Needed: the piece that joins a NEMA 34 motor to a gear reducer's box and holds the input shaft's front bearing in place. 30,000 a year.

Heights in mm from the box's end face, toward the motor, on the shaft's axis:

- Box: 47 H7 bore; six M5 tapped holes on a 56 circle, the first at 0 degrees.
- Bearing's outer ring: face at -6, covered by a shim 37 x 47 x 0.5. Leave 0.05 end float.
- Shaft: 25 across, turning at 1,400 rpm, ends at 14.5. Lip seal 25 x 40 x 7.
- Motor: face at 20, pilot 73, four M6 bolts on a 69.6 square.
- Thrust from the bearing: 1,280 N. Motor torque: 1.33 N m.
- Oil mist inside, dust outside.

Three things must line up: motor pilot, seal and bearing bore. I die-cast the flange in A380 and turn those fits from both sides.

The spigot is 46.96 across and 5.45 long. With the 0.5 shim it stops 0.05 short of the bearing, which is the end float asked for. It carries an O-ring of 44.5 x 1.5. Thrust goes into six M5 screws at 1,280 / 6 = 213 N each. Their heads sit inside the bell, below the motor's recess, so the motor covers them.

The recess is 73.04 across and 4.5 deep. Diagonal slots start at a radius of 49, which takes the bolts at 49.2. They are 7.5 wide at the motor side and still about 6.9 at the back after draft, enough for M6.

The plate is 94 square, which leaves about 4 mm outside the slots. It is 10 thick, but pockets 7 deep between 2.5 ribs keep the casting thin. Six gussets brace the bell between the screws.

The model, in CadQuery:

```python
"""Motor flange."""

from math import cos, hypot, radians, sin, tan
import cadquery as cq

DRAFT, STOCK, WALL, BLEND, EDGE = 1.5, 0.5, 3, 0.8, 0.6  # the last two round roots and crests
SLOPE = tan(radians(DRAFT))
PLAY = 0.04
LEAD_IN = 0.5
GROOVE_WIDTH = 1.35
RAMP_ANGLE = 20
RAMP = 1.2
HALF = 50
SCREW_GRIP, SCREW_HOLE, SCREW_SEAT = 5.5, 5.5, 10
FIN = 1.6
MOTOR_FACE = 70
FRONT_BEARING = (25, 47, 12)
FRONT_SHOULDER = 32
END_FLOAT = 0.05
FRONT_SHIM = (37, 47, 0.5)
IN_SEAL = (25, 40, 7)
JOURNAL_END = FRONT_SHOULDER + FRONT_BEARING[2]
FLANGE_L = MOTOR_FACE - HALF
SQUARE, SQUARE_R, PLATE, POCKET, RIB = 94, 7.5, 10, 7, 2.5
PILOT_D, PILOT_DEEP, RING_R = 73, 4.5, 40
SLOT_W, SLOT_FROM, SLOT_TO = 7.5, 49, 55.5
BELL_R, FLOOR_R, GUSSET_R, FLANGE_CIRCLE = 34.5, 28.5, 24, 56
FLANGE_SPIGOT = HALF - JOURNAL_END - FRONT_SHIM[2] - END_FLOAT
FLANGE_RING = (44.5, 1.5)  # O-ring
IN_SEAL_AT, SEAL_SHOULDER_D = SCREW_GRIP - LEAD_IN - IN_SEAL[2], 36


def polar(r, angle):
    return r * cos(radians(angle)), r * sin(radians(angle))


def circle_of(d, count, start=0):
    return [polar(d / 2, start + k * 360 / count) for k in range(count)]


FLANGE_HOLES = circle_of(FLANGE_CIRCLE, 6)


def turned(outline):
    """The solid that an outline of (radius, height) sweeps about the Z axis; a third number rounds that corner."""
    section = cq.Sketch().face(cq.Wire.makePolygon([cq.Vector(*corner[:2]) for corner in outline], close=True))
    for r, z, radius in (corner for corner in outline if len(corner) == 3):
        section = section.reset().vertices(cq.selectors.NearestToPointSelector((r, z, 0))).fillet(radius)
    return cq.Workplane("XZ").placeSketch(section.reset()).revolve(360, (0, 0, 0), (0, 1, 0))


def flare(ramp):
    return ramp * tan(radians(RAMP_ANGLE))


def seat(d, mouth, floor, ramp=0):
    """The room of a bore with a chamfer at its mouth, or a ramp of that length for rubber."""
    wide, long = (flare(ramp), ramp) if ramp else (LEAD_IN, LEAD_IN)
    return turned([(0, mouth), (d / 2 + wide, mouth), (d / 2, mouth + (long if floor > mouth else -long)), (d / 2, floor), (0, floor)])


def cored(d, floor, mouth, *blend):
    """Outline of the core for a bore, from its floor out, with stock and draft."""
    r = d / 2 - STOCK
    return [(r - abs(mouth - floor) * SLOPE / 2, floor, *blend), (r + abs(mouth - floor) * SLOPE / 2, mouth)]


def spigot_cut(d, face, length, o_ring):
    """What the lathe takes off round a spigot that points down from a face, with its O-ring groove."""
    r, tip, root = (d - PLAY) / 2, face - length, o_ring[0] / 2
    high, low = (face - (length + side * GROOVE_WIDTH * o_ring[1]) / 2 for side in (-1, 1))
    return turned([(HALF, face), (r, face), (r, high), (root, high), (root, low), (r, low),
                   (r, tip + LEAD_IN), (r - LEAD_IN, tip), (HALF, tip)])


def flange_casting():
    face, back, tip, r = FLANGE_L + STOCK, FLANGE_L - PLATE, -FLANGE_SPIGOT - STOCK, FRONT_BEARING[1] / 2 + STOCK
    down, slot_at, slot_l = cq.Plane.named("YX", (0, 0, face)), (SLOT_FROM + SLOT_TO) / 2, SLOT_TO - SLOT_FROM

    gusset_w = FIN + 2 * PLATE * SLOPE
    gussets = (
        cq.Workplane("XY", origin=(0, 0, SCREW_GRIP - 1))
        .polarArray((GUSSET_R - 1 + BELL_R) / 2, 30, 360, 6)
        .slot2D(BELL_R - GUSSET_R + 1 + gusset_w, gusset_w)
        .extrude(PLATE, taper=DRAFT)
        .intersect(turned([(GUSSET_R - 1.5, SCREW_GRIP - 1), (FLOOR_R, SCREW_GRIP - 1), (BELL_R + 0.5, back - 1), (BELL_R + 0.5, back + WALL)]))
    )

    plate = (
        cq.Workplane(down)
        .placeSketch(cq.Sketch().rect(SQUARE, SQUARE).vertices().fillet(SQUARE_R).reset())
        .extrude(face - back, taper=DRAFT)
    )
    bell = turned([(0, back), (RING_R - 1, back), (BELL_R + WALL, back - 1.5), (BELL_R, 2.5), (FLOOR_R + 1, 1.5), (FLOOR_R, -STOCK), (r + 0.2, -STOCK, BLEND), (r - 0.1, tip), (0, tip)])
    boss = turned([(0, back), (SCREW_SEAT, back), (SCREW_SEAT - 2, 2.5), (SCREW_SEAT / 2 + 0.5, 1), (SCREW_SEAT / 2, -STOCK), (0, -STOCK)])
    bosses = cq.Workplane("XY").pushPoints(FLANGE_HOLES).eachpoint(lambda loc: boss.val().moved(loc))
    core = turned([(0, face), *cored(PILOT_D, face - PILOT_DEEP, face, BLEND)[::-1], (BELL_R, face - PILOT_DEEP), (BELL_R - 0.5, back - 1, WALL), (FLOOR_R, SCREW_GRIP),
                   *cored(IN_SEAL[1], IN_SEAL_AT + STOCK, SCREW_GRIP, STOCK)[::-1], (SEAL_SHOULDER_D / 2 + 0.2, IN_SEAL_AT + STOCK), (SEAL_SHOULDER_D / 2, tip), (0, tip)])

    # the sides of a slot run smoothly into its round end at this radius, so there is no corner to round
    smooth_r = hypot(SLOT_FROM, SLOT_W / 2 + RIB)
    outline = (
        cq.Sketch()
        .rect(SQUARE - 2 * RIB, SQUARE - 2 * RIB)
        .circle(RING_R, mode="s")
        .parray(RING_R, 0, 360, 8)
        .rect(RING_R, RIB, mode="s")
        .reset()
        .parray(SLOT_FROM + PLATE, 45, 360, 4)
        .slot(2 * PLATE, SLOT_W + 2 * RIB, mode="s")
        .reset()
        .vertices()
        .filter(lambda v: abs(v.Center().Length - smooth_r) > 0.1)
        .fillet(1.1)
        .reset()
    )
    pockets = (
        cq.Workplane(down)
        .placeSketch(outline)
        .extrude(POCKET + STOCK, taper=2 * DRAFT)
        .edges("<Z")
        .fillet(EDGE)
    )
    slots = (
        cq.Workplane(down)
        .polarArray(slot_at, 45, 360, 4)
        .slot2D(slot_l + SLOT_W, SLOT_W)
        .extrude(face - back, taper=DRAFT)
    )
    return plate.union(bell).union(bosses).cut(core).union(gussets).cut(pockets).cut(slots)


flange = (
    flange_casting()
    .intersect(cq.Workplane("XY", origin=(0, 0, -FLANGE_SPIGOT)).circle(SQUARE).extrude(FLANGE_L + FLANGE_SPIGOT))
    .cut(spigot_cut(FRONT_BEARING[1], 0, FLANGE_SPIGOT, FLANGE_RING))
    .cut(seat(PILOT_D + PLAY, FLANGE_L, FLANGE_L - PILOT_DEEP))
    .cut(seat(IN_SEAL[1], SCREW_GRIP, IN_SEAL_AT, ramp=RAMP))
    .copyWorkplane(cq.Workplane("XY", origin=(0, 0, FLANGE_L)))
    .pushPoints(FLANGE_HOLES)
    .cboreHole(SCREW_HOLE, SCREW_SEAT, FLANGE_L - SCREW_GRIP)
)

result = flange
```
